This part joins the fixed handle of a hydraulic hand tool to its 55 mm body and covers the mouth of the oil bladder. Behind the seam with the body lie, in order, a 48 mm groove 3.15 mm wide with a 47 x 1.5 O-ring that should keep the joint from shaking loose, an M50 x 1.5 male thread up to 11 mm, and the bladder's mouth with its ring, 45 mm across and reaching 23.5 mm; from there the bladder, 20.5 mm across, runs on into the handle tube, 25 mm outside and 22 mm inside, which starts at 27 mm. The hand pulls sideways with 430 N, 250 mm behind the seam, nothing may reach ahead of the seam, where the pump begins 0.3 mm away, and 4,000 are needed a year, for damp sites.

The tube brings 430 N × 0.22 m = 95 Nm into the middle of the cup's bottom, which has to spread it out to the thread. A thin drawn bottom would give way there, so I turn the cup from S355 bar with a bottom 5 mm thick and rounded corners inside and out. S355 also welds well.

The tube enters a 25.2 mm socket 11 mm deep, in a collar 30 mm across, and is welded round the collar's end. The lap lines it up. A lip with a 22 mm hole covers the tube's sawn end, and its rounded edge can't cut the bladder.

The 48.4 mm bore clears the bladder's ring. At the mouth the bore is 50.4 mm, which leaves 1.2 mm for the 1.5 mm O-ring: a 20% squeeze that brakes the thread. A short cone leads the ring in. Powder coating keeps off the damp, with the thread masked.

CAD program (FreeCAD, mm):

```python
"""Handle cup. The mouth is at z = 0. The thick bottom carries the handle's 95 Nm, and its rounded lip keeps the bladder off the tube's end."""

import math

import FreeCAD as App
import Part
from FreeCAD import Vector

BODY_D = 55
RELIEF_W = 3.15
CUP_THREAD = 50
CUP_L, CUP_R, COLLAR_D, COLLAR_L, COLLAR_R = 30, 10, 30, 8, 1.5
CUP_BORE, CUP_DEPTH, CUP_BORE_R, COLLAR_BORE, CUP_TAP_L = 48.4, 25, 5, 25.2, 12
CUP_RELIEF_D, CUP_LEAD = 50.4, 0.8  # the mouth squeezes an O-ring 47 x 1.5, which keeps the handle from shaking loose
TUBE_D = 25
TUBE_WALL = 1.5
TUBE_X = -CUP_DEPTH - 2


def line(points):
    """Straight edges through the (x, z) points."""
    return Part.makePolygon([Vector(x, 0, z) for x, z in points]).Edges


def quarter(start, centre, end):
    """Quarter circle from start to end, all three as (x, z)."""
    a, c, b = [Vector(x, 0, z) for x, z in (start, centre, end)]
    middle = c + (a - c + b - c) * math.sqrt(0.5)
    return [Part.Arc(a, middle, b).toShape()]


lip, end, relief = TUBE_D - 2 * TUBE_WALL, -CUP_L - COLLAR_L, -CUP_TAP_L

# Ends and centres of the four rounded corners
body_a = (BODY_D / 2, -CUP_L + CUP_R)
body_c = (BODY_D / 2 - CUP_R, -CUP_L + CUP_R)
body_b = (BODY_D / 2 - CUP_R, -CUP_L)
collar_a = (COLLAR_D / 2 + COLLAR_R, -CUP_L)
collar_c = (COLLAR_D / 2 + COLLAR_R, -CUP_L - COLLAR_R)
collar_b = (COLLAR_D / 2, -CUP_L - COLLAR_R)
lip_a = (lip / 2, -CUP_DEPTH - COLLAR_R)
lip_c = (lip / 2 + COLLAR_R, -CUP_DEPTH - COLLAR_R)
lip_b = (lip / 2 + COLLAR_R, -CUP_DEPTH)
bore_a = (CUP_BORE / 2 - CUP_BORE_R, -CUP_DEPTH)
bore_c = (CUP_BORE / 2 - CUP_BORE_R, -CUP_DEPTH + CUP_BORE_R)
bore_b = (CUP_BORE / 2, -CUP_DEPTH + CUP_BORE_R)

edges = line([(BODY_D / 2, 0), body_a])
edges += quarter(body_a, body_c, body_b)
edges += line([body_b, collar_a])
edges += quarter(collar_a, collar_c, collar_b)
edges += line([
    collar_b,
    (COLLAR_D / 2, end),
    (COLLAR_BORE / 2, end),
    (COLLAR_BORE / 2, TUBE_X),
    (lip / 2, TUBE_X),
    lip_a,
])
edges += quarter(lip_a, lip_c, lip_b)
edges += line([lip_b, bore_a])
edges += quarter(bore_a, bore_c, bore_b)
edges += line([
    bore_b,
    (CUP_BORE / 2, relief - RELIEF_W),
    (CUP_RELIEF_D / 2, relief - RELIEF_W),
    (CUP_RELIEF_D / 2, relief),
    (CUP_THREAD / 2, relief),
    (CUP_THREAD / 2, -RELIEF_W),
    (CUP_RELIEF_D / 2, -RELIEF_W),
    (CUP_RELIEF_D / 2, -CUP_LEAD),
    ((CUP_RELIEF_D + CUP_LEAD) / 2, 0),
    (BODY_D / 2, 0),
])
cup = Part.Face(Part.Wire(edges)).revolve(Vector(0, 0, 0), Vector(0, 0, 1), 360)

result = cup
Part.show(result)
```
